Lid of the pocket that holds a robot's circuit boards. Six brake-release keys are pressed through it.

Coordinates in mm: x ahead of the main axis, z above the mounting face.
- Rim of the pocket: a line taut round the discs (x, z, radius) (43, 624, 22), (52, 498, 24), (100, 445, 24), (184, 445, 24), (280, 494, 24), (330, 565, 22), (192, 625, 22); 16 wide inward, with a soft gasket on it.
- Eight M6 threads equally spaced along the rim's middle, one at (43, 638).
- Keys at x = 113 to 183 in steps of 14, z = 488. Each hangs in a rubber web 12 across that must move inward.
- A guard over the keys is held from outside by six M6 screws at x = 100, 148, 196 and z = 468, 508.
- IP67, taken as 1 m of water. 1,000 a year.

The lid has to press a gasket evenly and stay stiff under water. In 3 mm S235, 1 m of water bows it by roughly a quarter of a millimetre over the pocket, which the gasket follows. Steel also gives a hard, flat face for the rubber round the keys.

Its outline is the rim's own, so nothing stands out to catch hoses. Eight 6.6 holes take the rim screws. Six 12 mm holes match the rubber webs, which leaves 2 mm of steel between neighbours.

The guard's screws need threads, and 3 mm of sheet is too thin to tap M6 well. Six holes of 8.75 take self-clinching nuts, pressed in from inside, so the guard comes off while the lid stays on. The nuts are open right through, so the guard's screws go in with thread locker, which seals their threads. With a screw out, the pocket is open to water.

Everything is flat and cut in one pass on the laser, then painted.

CAD program (FreeCAD, mm):

```python
"""Board cover. Here y is the height above the mounting face; z = 0 is the lid's outer face, and z runs into the pocket."""

import math
import FreeCAD as App
import Part
from FreeCAD import Vector

O = (0, 0)
CLEAR = {4: 4.5, 5: 5.5, 6: 6.6, 8: 9, 10: 11, 12: 13.5, 16: 17.5, 24: 25}


def polar(radius, angle, centre=O):
    return (centre[0] + radius * math.cos(math.radians(angle)), centre[1] + radius * math.sin(math.radians(angle)))


def belt(discs, grow=0):
    """Outline drawn taut round discs (u, v, radius), listed anticlockwise."""
    def normal(a, b):
        return math.degrees(math.atan2(b[1] - a[1], b[0] - a[0]) - math.acos((a[2] - b[2]) / math.dist(a[:2], b[:2])))
    arcs = []
    for k, disc in enumerate(discs):
        start = normal(discs[k - 1], disc)
        wrap = (normal(disc, discs[(k + 1) % len(discs)]) - start) % 360
        arcs.append([Vector(*polar(disc[2] + grow, start + wrap * f, disc), 0) for f in (0, 0.5, 1)])
    return through(arcs)


def through(arcs):
    edges = []
    for arc, following in zip(arcs, arcs[1:] + arcs[:1]):
        edges.append(Part.Arc(*arc).toShape())
        edges.append(Part.LineSegment(arc[-1], following[0]).toShape())
    return Part.Face(Part.Wire(edges))


def round_the_rim(discs, inset, count):
    rim = belt(discs, -inset).OuterWire
    return [(round(p.x, 1), round(p.y, 1)) for p in rim.discretize(Number=count + 1)[:count]]


CLINCH_NUTS = {6: (8.75, 11, 4.1)}  # hole in the sheet, body, its height
SHEET = 3
POCKET = [(43, 624, 22), (52, 498, 24), (100, 445, 24), (184, 445, 24), (280, 494, 24), (330, 565, 22), (192, 625, 22)]
POCKET_WALL = 16
POCKET_SCREWS = round_the_rim(POCKET, POCKET_WALL / 2, 8)
BRAKE_BOARD_AT = (148, 480)
BUTTONS = [(-35 + 14 * k, -8) for k in range(6)]  # on the brake release board
BUTTON_HOLES = [(BRAKE_BOARD_AT[0] + x, BRAKE_BOARD_AT[1] - y) for x, y in BUTTONS]
BUTTON_ROW = (BRAKE_BOARD_AT[0], BUTTON_HOLES[0][1])
GUARD_SCREWS = [(BUTTON_ROW[0] + x, BUTTON_ROW[1] + z) for x in (-48, 0, 48) for z in (-20, 20)]
outline = belt(POCKET)
thickness = SHEET
holes = [(POCKET_SCREWS, CLEAR[6]), (BUTTON_HOLES, 12), (GUARD_SCREWS, CLINCH_NUTS[6][0])]

part = outline.extrude(Vector(0, 0, thickness))
drills = [Part.makeCylinder(d / 2, thickness + 2, Vector(x, y, -1)) for spots, d in holes for x, y in spots]

result = part.cut(drills)
Part.show(result)
```
